An air shower's fan cabinet stands under its roof. This seal closes the joint between them against air at about 430 Pa. Both faces are 1 mm steel sheet, held 2 mm apart by spacers.

Datum is the centre of the cabinet's top, x along it, y toward its outer skin. The cabinet spans x = ±500 and y = ±135, and reaches y = −150 beyond x = ±425.

- Air port 280 x 210 at the centre, ringed by 18 M5 screws on 320 x 240, six along and five across.
- Cable way 36 wide at (385, 0), with four M5 on a 70 circle at 45°.
- M6 bolts at (±420, ±100); M10 lifting eyes at (±460, 70).
- Spacers 10, 22 and 20 across for M5, M6 and M10.
- Earth stud at (460, −45): keep 21 across free.

Indoors, 300 a year.

Thin sheets bow if the seal pushes hard, so force decides the shape. I use soft, self-adhesive closed-cell sponge, cut from sheet 3 thick. The 2 mm spacers stop it at a third squeezed.

A full sheet would cover about 0.2 m². At 20 kPa, the sponge's pressure at a quarter squeezed, that is 4 kN. I therefore keep only bands: 18 to 24 wide along the port's screws, and 8 to 9 along most of the edge. One screw pitch then takes 64 x 24 x 0.02 = 31 N at a quarter squeezed, and somewhat more at a third.

A ring 88 across, 18 wide, seals the cable way. Eyes 32 across surround the bolts and lifting eyes. Rungs and tabs 8 wide tie them to the edge, because otherwise they would be loose pieces.

The holes of 9.7 and 21.3 are smaller than the M5 and M6 spacers, so the foam holds these while the roof is lowered.

The part in build123d (millimetres):

```python
"""Fan roof seal."""

import math
from build123d import *

DEPTH = 1000
FAN_COLUMN = 285
T = 1
LONG_R = 3
SEAL_FREE = 3
SPACER_HOLE = {4: 7.7, 5: 9.7, 6: 21.3}  # in the foam, which grips them
CORNER_END, CORNER_EDGE, CORNER_PASS = 460, 65, 21  # the eyes from the middle and from the outer skin, their room
SET_BACK = 15  # inner walls behind the columns' edges
FAN_DEEP = FAN_COLUMN - SET_BACK
BOLT_END = 420
BOLT_EDGE = 35
CHASE = 385  # cable ways from the middle
PORT_EDGE = 30
PORT_SPAN = 320
PORT_PITCH = 65
CHASE_PCD = 70
PORT_BAND, EDGE_BAND, SEAL_EYE = 18, 8, 32  # roof seals: along the screws round the port and the cable way, under the roof's edge, and round a bolt's spacer
FRAME_DEEP = 75
CUT = Mode.SUBTRACT


def grid(span, at=(0, 0)):
    """The four corners of a rectangle."""
    return [(at[0] + i * span[0] / 2, at[1] + j * span[1] / 2) for i in (-1, 1) for j in (-1, 1)]


def ring(d, count, start=0, at=(0, 0)):
    turns = [math.radians(start + 360 * k / count) for k in range(count)]
    return [(at[0] + d / 2 * math.cos(a), at[1] + d / 2 * math.sin(a)) for a in turns]


def row(pitch, count):
    return [(k - (count - 1) / 2) * pitch for k in range(count)]


def border(w, h, across, up, y=0):
    """Evenly spaced points round a rectangle."""
    return [(a, y + b) for i, a in enumerate(row(w / (across - 1), across)) for j, b in enumerate(row(h / (up - 1), up))
            if i in (0, across - 1) or j in (0, up - 1)]


def roof_bolts(deep):
    """Along and across a cabinet, from the middle of its end cap."""
    return grid((2 * BOLT_END, deep - 2 * BOLT_EDGE))


def port_screws(deep):
    """Round the openings by which air under pressure reaches the joint between a cabinet and the roof."""
    span = PORT_SPAN, deep - PORT_EDGE
    round_chase = ring(CHASE_PCD, 4, 45, (CHASE, 0)) if deep == FAN_DEEP else []
    return border(*span, *[math.ceil(side / PORT_PITCH) + 1 for side in span]) + round_chase


def corner_points(deep):
    """Lifting eyes, from the middle of a cabinet's end cap."""
    return [(x, deep / 2 - CORNER_EDGE) for x in (-CORNER_END, CORNER_END)]


FAN_CHASES = [(CHASE, 0)]


def pierce(points, d, plane=Plane.XY, reach=5):
    """Round holes through the sheet that lies at the plane."""
    with BuildSketch(plane) as holes:
        with Locations(*points):
            Circle(d / 2)
    extrude(holes.sketch, reach, both=True, mode=CUT)


def seal_outline(deep):
    with BuildSketch() as outline:
        with Locations((0, -SET_BACK / 2)):
            RectangleRounded(DEPTH - 2 * T, deep + SET_BACK - 2 * T, LONG_R)
        with Locations((0, -deep / 2 - SET_BACK)):  # it follows the inner wall between the columns
            RectangleRounded(DEPTH - 2 * FRAME_DEEP, 2 * SET_BACK, T, mode=CUT)
    return outline.sketch


deep = FAN_DEEP
chases = FAN_CHASES

outline, eyes = seal_outline(deep), corner_points(deep)
with BuildPart() as seal:
    with BuildSketch():
        add(outline)
        RectangleRounded(DEPTH - 2 * (T + EDGE_BAND), deep - 2 * (T + EDGE_BAND), LONG_R, mode=CUT)
        Rectangle(PORT_SPAN + PORT_BAND, deep - 2 * T)
        RectangleRounded(PORT_SPAN - PORT_BAND, deep - PORT_EDGE - PORT_BAND, LONG_R, mode=CUT)
        with GridLocations(2 * BOLT_END, 0, 2, 1):  # rungs and tabs, whose eyes keep the spacers of bolts and lifting eyes
            Rectangle(EDGE_BAND, deep - 2 * T)
        with Locations(*[(x, eyes[0][1]) for x in row(BOLT_END + CORNER_END, 2)]):
            Rectangle(CORNER_END - BOLT_END, EDGE_BAND)
        with Locations(*roof_bolts(deep), *eyes):
            Circle(SEAL_EYE / 2)
        for chase in chases:
            with Locations(chase):
                Circle((CHASE_PCD + PORT_BAND) / 2)
                Circle((CHASE_PCD - PORT_BAND) / 2, mode=CUT)
    extrude(amount=SEAL_FREE)
    pierce(roof_bolts(deep), SPACER_HOLE[6])
    pierce(port_screws(deep), SPACER_HOLE[5])
    pierce(eyes, CORNER_PASS)

result = seal.part
```
